Inside the console of a ride-on machine, the steering shafts turn in flange bearings between two upright side plates. Each bearing needs a seat that bridges the plates. Three identical seats are used per machine, 900 a year, one level and two tilted by 20°.

Datum: the shaft's axis on the bearing's seating face.
- Side plates: inner faces 128 mm to either side.
- Bearing: flange 61 mm wide, with two M10 bolts 45 mm to either side, toward the plates. Its turning ring, 30 mm across, must not touch.
- A cable bundle passes 95 mm to one side, in a grommet for a 20 mm hole.
- The console's wall stands 34.7 mm in front of the axis.
- Load: a driver pulling himself up by the steering wheel, 500 N along the shaft.

Nothing here needs a fold, so the seat is a plain laser-cut strip of S235, welded to the side plates at both ends. It is 64 mm wide, which backs the whole 61 mm flange and stays 2.7 mm clear of the console.

The thickness follows from the pull along the shaft. Each bolt brings 250 N, 83 mm from the side plate, so the middle sees 20,750 N mm if the welds are given no credit. The 36 mm hole, which clears the turning ring by 3 mm all round, leaves 28 mm of width there. At 6 mm thick that is 168 mm³ and 124 MPa. On the same reckoning, 4 mm would reach 278 MPa, over the yield of 235.

The two bolt holes are 11 mm. The cable hole sits on one side only, so the shelf must be welded in the right way round.

The model, in FreeCAD:

```python
"""Bearing shelf."""

import FreeCAD as App
import Part
from FreeCAD import Vector

BOTH = (-1, 1)

CHANNEL_Y = 132
CLEAR = {3: 3.4, 4: 4.5, 5: 5.5, 6: 6.6, 8: 9, 10: 11, 20: 21}
PORT_D = 20
PLATE_T = 6
UNIT_BOLTS = 45  # UCFL204: bolts 90 apart
SHELF_W = 64
SHELF_Y = CHANNEL_Y - 4
LOOM_Y = 95
holes = [(0, 0, 36), (0, LOOM_Y, PORT_D), *[(0, s * UNIT_BOLTS, CLEAR[10]) for s in BOTH]]

plate = Part.makeBox(SHELF_W, 2 * SHELF_Y, PLATE_T, Vector(-SHELF_W / 2, -SHELF_Y, -PLATE_T))
for u, v, d in holes:
    plate = plate.cut(Part.makeCylinder(d / 2, PLATE_T + 2, Vector(u, v, -PLATE_T - 1)))

result = plate
Part.show(result)
```
